- Closes the top of a spindle's bearing housing and holds the shaft seal that keeps grease in and grinding dust out.
- Datum: the housing's top face, 160 mm outside, bore 99.96 mm. M6 threads 15 mm deep can be placed anywhere sensible in the ring between.
- The bearing's inner ring, 77 mm across, comes to 4 mm below the datum.
- Seal: 70 × 90 × 10 mm.
- A hub passes through: 70 mm across up to 20 mm above the datum, then a 116 mm flange. Cover and flange are on the spindle together before the cover is screwed down from above.
- No load beyond the seal's press fit. Slow turning.
- One per machine, 60 a year.

Nothing loads this ring, so it is turned from 6061 hollow bar, which cuts quickly and wastes little.

The seal has to run true to the spindle. A 99.9 mm spigot, 3.5 mm long, centres the cover in the bearing's own bore and ends 0.5 mm above the inner ring. The 90 mm seal pocket is 10.5 mm deep, and the 82 mm opening under it leaves a shoulder to press the seal against.

At 14 mm thick the cover holds the whole seal and stays 6 mm below the hub's flange.

That flange also places the screws. On a 132 mm circle their counterbores begin 60.5 mm from the axis, just outside the flange's 58 mm, so a key reaches all four. The heads sink 6.5 mm, leaving 7.5 mm of aluminium to clamp.

The model, in FreeCAD:

```python
"""Upper cover."""

import math
import FreeCAD as App
import Part
from FreeCAD import Vector

HOUSING_D = 160
UPPER = (55, 100, 22.75, 21, 18, 10.6, 20, 14.931, 13.149, -154.252, 170.338)  # 30211
UPPER_SEAL = (70, 90, 10)
UPPER_COVER_T = 14
COVER_SPIGOT = 3.5
COVER_PLAY = 0.1
UPPER_PCD = 132
CLEAR = {5: 5.5, 6: 6.6, 8: 9, 10: 11}  # ISO 273 medium
COUNTERBORE = {5: (10, 5.5), 6: (11, 6.5), 8: (15, 9), 10: (18, 11)}


def polar(radius, angle):
    return radius * math.cos(math.radians(angle)), radius * math.sin(math.radians(angle))


def circle_of(diameter, count, start=0):
    return [polar(diameter / 2, start + 360 * k / count) for k in range(count)]


def section(points):
    """Half a section through a round piece: (diameter, height) corners."""
    corners = [Vector(d / 2, 0, z) for d, z in points]
    return Part.Face(Part.makePolygon(corners + corners[:1]))


UPPER_HOLES = circle_of(UPPER_PCD, 4, 45)


def cover_section(outside, seat, seal, thickness):
    """Outside and inside of a seal cover, from its spigot below z = 0 to its outer face."""
    spigot, lip = seat - COVER_PLAY, seal[1] - 8
    return ([(spigot - 1, -COVER_SPIGOT), (spigot, 0.5 - COVER_SPIGOT), (spigot, 0), (outside, 0), (outside, thickness - 1), (outside - 2, thickness)],
            [(seal[1] + 1, thickness), (seal[1], thickness - 1), (seal[1], thickness - seal[2] - 0.5), (lip, thickness - seal[2] - 0.5), (lip, -COVER_SPIGOT)])


UPPER_COVER = cover_section(HOUSING_D, UPPER[1], UPPER_SEAL, UPPER_COVER_T)

cover = section(UPPER_COVER[0] + UPPER_COVER[1]).revolve(Vector(0, 0, 0), Vector(0, 0, 1), 360)
bore_d, bore_depth = COUNTERBORE[6]
for x, y in UPPER_HOLES:
    hole = Part.makeCylinder(CLEAR[6] / 2, UPPER_COVER_T + 2, Vector(x, y, -1))
    counterbore = Part.makeCylinder(bore_d / 2, bore_depth + 1, Vector(x, y, UPPER_COVER_T - bore_depth))
    cover = cover.cut(hole).cut(counterbore)

result = cover
Part.show(result)
```
